The jaws of a small underwater gripper are hard, smooth PVC, and things slip out of them. Give each one a gripping face. It goes in a recess 24.3 x 15.3 mm with 2 mm corner radii, 0.7 mm deep, and must stand at least 0.5 mm proud of the jaw, so that the object never touches hard plastic.

A jaw closes with about 40 to 50 N. Together two of them hold an object that weighs 3.4 N in water, often slimy or oily, from harbours and tanks. The face mustn't peel off when something is dragged out sideways. We fit 400 a year.

Wet, oily objects call for a soft face that oil doesn't swell, so the pad is NBR. It is cut by laser from 1.5 mm sheet, which needs no tool.

At 24 x 15 mm with 2 mm corners it drops into the recess with 0.15 mm all round and is bonded there. It stands 0.8 mm proud. Sideways pull is taken by the adhesive. Even at a friction coefficient of 1, 50 N on the pad's 360 mm2 back is 0.14 MPa of shear, which is little for an adhesive that suits both NBR and PVC. With a shear modulus of about 1 MPa the rubber then gives 0.1 mm over the recess's depth, so it doesn't reach the edge. The edge covers the bond, so that nothing dragged past gets under the pad's rim and peels it.

A water film would let a smooth pad slide. The same laser engraves a grid of grooves, 0.3 mm wide and deep, 2.5 mm apart: nine across and five along. They run out at the edges, so the film can drain. They are shallower than the part that stands proud, so the rubber held in the recess stays whole. Grooves and corners leave 284 mm2 to bear, so at 50 N the mean pressure is 50 / 284 = 0.18 MPa, which is light for rubber.

CAD program (build123d, mm):

```python
"""Jaw pad. Rubber, bonded in the jaw's recess, whose edge guards its rim against peeling; its tread drains the water film."""

from build123d import *

PAD_L = 24
PAD_H = 15
PAD_T = 1.5
PAD_R = 2
TREAD, TREAD_PITCH, TREAD_LINES = 0.3, 2.5, (9, 5)

with BuildPart() as pad:
    with BuildSketch():
        RectangleRounded(PAD_L, PAD_H, PAD_R)
    extrude(amount=PAD_T)
    with BuildSketch(Plane.XY.offset(PAD_T)):
        with GridLocations(TREAD_PITCH, 0, TREAD_LINES[0], 1):
            Rectangle(TREAD, PAD_H)
        with GridLocations(0, TREAD_PITCH, 1, TREAD_LINES[1]):
            Rectangle(PAD_L, TREAD)
    extrude(amount=-TREAD, mode=Mode.SUBTRACT)

result = pad.part
```
